- Right-hand side of a small drawer that slides on its lower edge; 48 a year.
- Datum: that lower edge, and the inner face of the drawer front.
- The front has three dovetail sockets, 10 deep and 14 at their widest, round at the inner end, 26, 52 and 78 mm up.
- The drawer back is 18 thick, centred 224 mm behind the datum. It slides down into place on a dovetail 13.8 wide and 5 long, whose straight part starts 26 mm up.
- The bottom panel is 6 thick, lies 6 to 12 mm up, and enters this side by 4.5 mm.
- A kicker is 98 mm up, a closing stop 264 mm behind the datum. A guide leaves 13 mm from the drawer's inside to its face.
- The drawer opens 186 mm. At full stroke the frame's front edge pushes up with 36 N, and the kicker pushes the rear end down with 14 N.
- Height may change by 1.4 mm with humidity.

Maple, 12 mm thick, leaves 1 mm to the guide and wears well on its sliding edge. The height of 96.5 mm leaves 1.5 mm under the kicker, just more than the seasonal growth.

The side runs the full 264 mm to the closing stop, 31 mm past the drawer back. That extra length stays in the frame when the drawer is open and gives the kicker a longer lever. Both rear corners are chamfered by 2 mm so that they don't dig in.

Three tails lock into the front, so a pull loads wood as well as glue. They are 13.8 mm wide, 0.2 mm less than the sockets, and are rounded on the inside to match the cutter's path.

The groove for the bottom is 6.4 mm wide and 5 mm deep, and runs right through, which needs only a straight cut. The dovetail housing for the back is open at the top. Each leaves 7 mm of wood behind it.

CAD program (FreeCAD, mm):

```python
"""Right drawer side.

Its lower edge is on y = 0 and its inner face on z = 0. x = 0 is the middle of its length:
the inner face of the drawer front is at x = 132, and the rear end at x = -132.
"""

from math import radians, tan

import FreeCAD as App
import Part
from FreeCAD import Vector

SPAN_Y = 228
LEG = 45
BOARD = 20  # thickness of aprons, rails, stretchers and drawer fronts
APRON_H = 138
RAIL_SET = 3
FIT = 0.2
SLACK = 1  # hidden ends and edges stand this much clear, so that they can't hold the frame's shoulders open
TAIL_ANGLE, TAIL_W, TAIL_L = 8, 14, 10  # the dovetail cutter, and the drawers' tails
HEAD_GAP = 1.5
DRAWER_L, STROKE = 284, 186  # the sides run on past the back, so a third of the drawer stays in the frame
SIDE_T, SIDE_LEAD = 12, 2  # the sides' rear corners are chamfered
BACK_T = 18
BACK_TAIL_L = 5
BOTTOM_T, BOTTOM_Z, GROOVE_D, GROOVE_W = 6, 6, 5, 6.4  # the groove takes 6 mm plywood at its thickest (EN 315)
TAIL_ZS = (26, 52, 78)  # heights of the half-blind dovetails
BUTTON_T = 6
FLARE = tan(radians(TAIL_ANGLE))
LEG_Y = (SPAN_Y + LEG) / 2
FRONT_Y = RAIL_SET - LEG_Y - LEG / 2
RUNNER_L = SPAN_Y - 2 * SLACK
RAIL_W = -FRONT_Y - RUNNER_L / 2
OPENING_H = APRON_H - 2 * BOARD
SIDE_H = OPENING_H - HEAD_GAP
SIDE_L = DRAWER_L - BOARD
BACK_Y = RAIL_W + BUTTON_T + STROKE
BACK_Z = BOTTOM_Z + BOTTOM_T
BACK_IN = DRAWER_L - BACK_Y - BACK_T / 2
GROOVE_Z = BACK_Z - GROOVE_W / 2


def prism(points, direction):
    """The polygon through the points, extruded along direction."""
    return Part.Face(Part.makePolygon(points + points[:1])).extrude(direction)


def dovetail(tip, length, run):
    """A dovetail that flares from z = 0 up to its tip, round about the origin and straight along +x."""
    neck = tip - 2 * length * FLARE
    round_end = Part.makeCone(neck / 2, tip / 2, length, Vector(0, 0, 0), Vector(0, 0, 1), 180)
    round_end = round_end.rotated(Vector(0, 0, 0), Vector(0, 0, 1), 90)
    straight = prism(
        [
            Vector(0, -neck / 2, 0),
            Vector(0, neck / 2, 0),
            Vector(0, tip / 2, length),
            Vector(0, -tip / 2, length),
        ],
        Vector(run, 0, 0),
    )
    return straight.fuse(round_end).removeSplitter()


side = prism(
    [
        Vector(-SIDE_L / 2 + SIDE_LEAD, 0, -SIDE_T),
        Vector(SIDE_L / 2, 0, -SIDE_T),
        Vector(SIDE_L / 2, SIDE_H, -SIDE_T),
        Vector(-SIDE_L / 2 + SIDE_LEAD, SIDE_H, -SIDE_T),
        Vector(-SIDE_L / 2, SIDE_H - SIDE_LEAD, -SIDE_T),
        Vector(-SIDE_L / 2, SIDE_LEAD, -SIDE_T),
    ],
    Vector(0, 0, SIDE_T),
)

tail = dovetail(TAIL_W - FIT, TAIL_L, SIDE_T - TAIL_W / 2)
tail = tail.rotated(Vector(0, 0, 0), Vector(0, 1, 0), 90)
for z in TAIL_ZS:
    side = side.fuse(tail.translated(Vector(SIDE_L / 2, z, -TAIL_W / 2)))

socket = dovetail(TAIL_W, BACK_TAIL_L, SIDE_H)
socket.Placement = App.Placement(
    Vector(BACK_IN - SIDE_L / 2, TAIL_ZS[0], 0), App.Rotation(Vector(1, 1, 0), 180)
)
side = side.cut(socket)

groove = Part.makeBox(
    SIDE_L, GROOVE_W, GROOVE_D, Vector(-SIDE_L / 2, GROOVE_Z - GROOVE_W / 2, -GROOVE_D)
)
side = side.cut(groove)

result = side.removeSplitter()
Part.show(result)
```
